Players open a clear cover by hand to free a stuck ball. Please design the nut that holds it.

Zero is the nut's seat on the cover, measured outward along the nut's axis. An M4 stud stands 5.5 mm proud of the seat. The seat is the floor of a round recess, 9.2 mm across and 2 mm deep. Beside it runs the cover's ball tube: outer radius 24 mm, its centre line square to the nut's axis, 31.5 mm from it and level with the seat. Fingers must get round the nut in spite of that tube.

It is tightened by hand only and has to resist light pushes from 2.7 g balls. It is touched often with damp hands. Its outer end must be closed, so that the stud can't scratch anyone. One per machine, 12,000 a year.

Access decides the shape. At the seat the tube's wall is only 31.5 - 24 = 7.5 mm from the nut's axis, so a grip there would leave no room for fingers. Fourteen millimetres further out the tube has curved away to 12 mm. So an 8 mm neck, 14 mm long, drops into the 9.2 mm recess and carries a knurled head, 12 mm across and 7 mm long, beyond the narrow place.

The M4 thread is blind and 9 mm deep. The stud reaches 5.5 mm in and engages up to 5.25 mm past the countersink, plenty for hand force, and can't bottom before the nut clamps. The end stays closed.

Neck, head and thread share one axis, so the nut is turned from bar. Free-cutting brass makes that quick and gives a clean small thread; nickel plating keeps damp hands from tarnishing it. The outer edges are chamfered or eased.

Damp fingers would slip on a smooth nickelled head, so it has a straight knurl of 0.8 mm pitch: 47 grooves, 0.35 mm deep, 12 mm across the ridges when finished. A sharp mouth would make the thread hard to start, and its burr could bear on the cover. So the mouth has a countersink 4.5 mm across and 0.25 mm deep.

The model, in FreeCAD:

```python
"""Cover nut."""

import math
import FreeCAD as App
import Part
from FreeCAD import Vector

COVER_NUT = (8, 14, 12, 21, 9)

NUT_DRILL_PAST, NUT_CHAMFER, NUT_EASE, NUT_ROOT = 2.5, 0.6, 0.3, 0.5
NUT_SINK = 0.25                                        # countersink of the thread, 4.5 across at the seat
KNURL_PITCH, KNURL_DEPTH = 0.8, 0.35


def turned(points, arc):
    """Revolves a section of (radius, z) about z; the arc closes it from the last point to the first."""
    # drawn on the -x side, so that the seam runs in a groove of the knurl
    place = lambda p: Vector(-p[0], 0, p[1])
    line = Part.makePolygon([place(p) for p in points])
    bend = Part.Arc(place(points[-1]), place(arc), place(points[0])).toShape()
    section = Part.Face(Part.Wire(line.Edges + [bend]))
    return section.revolve(Vector(0, 0, 0), Vector(0, 0, 1), 360)


def knurl(d):
    """The corners of a star whose notches are the grooves of a straight knurl, about 90 degrees wide; its tips lie just outside d."""
    count, root = round(math.pi * d / KNURL_PITCH), d / 2 - KNURL_DEPTH
    corners = [(root if k % 2 else root + KNURL_PITCH / 2, math.pi * k / count) for k in range(2 * count)]
    return [(r * math.cos(angle), r * math.sin(angle)) for r, angle in corners]


def hand_nut(neck_d, neck, head_d, length, thread):
    """A hand nut with a knurled head and a blind M4 thread; it bears on z = 0."""
    c, e, drilled = NUT_CHAMFER, NUT_EASE, thread + NUT_DRILL_PAST
    bulge = NUT_ROOT * (1 - math.sqrt(0.5))
    nut = turned([(neck_d / 2 + NUT_ROOT, neck), (head_d / 2 - e, neck), (head_d / 2, neck + e), (head_d / 2, length - c),
                  (head_d / 2 - c, length), (0, length), (0, drilled + 1), (1.65, drilled), (1.65, thread), (2, thread), (2, NUT_SINK),
                  (2 + NUT_SINK, 0), (neck_d / 2 - e, 0), (neck_d / 2, e), (neck_d / 2, neck - NUT_ROOT)],
                 (neck_d / 2 + bulge, neck - bulge))
    corners = [Vector(x, y, -1) for x, y in knurl(head_d)]
    star = Part.Face(Part.makePolygon(corners + corners[:1]))
    return nut.common(star.extrude(Vector(0, 0, length + 2)))      # the neck lies inside the grooves


result = hand_nut(*COVER_NUT)
Part.show(result)
```
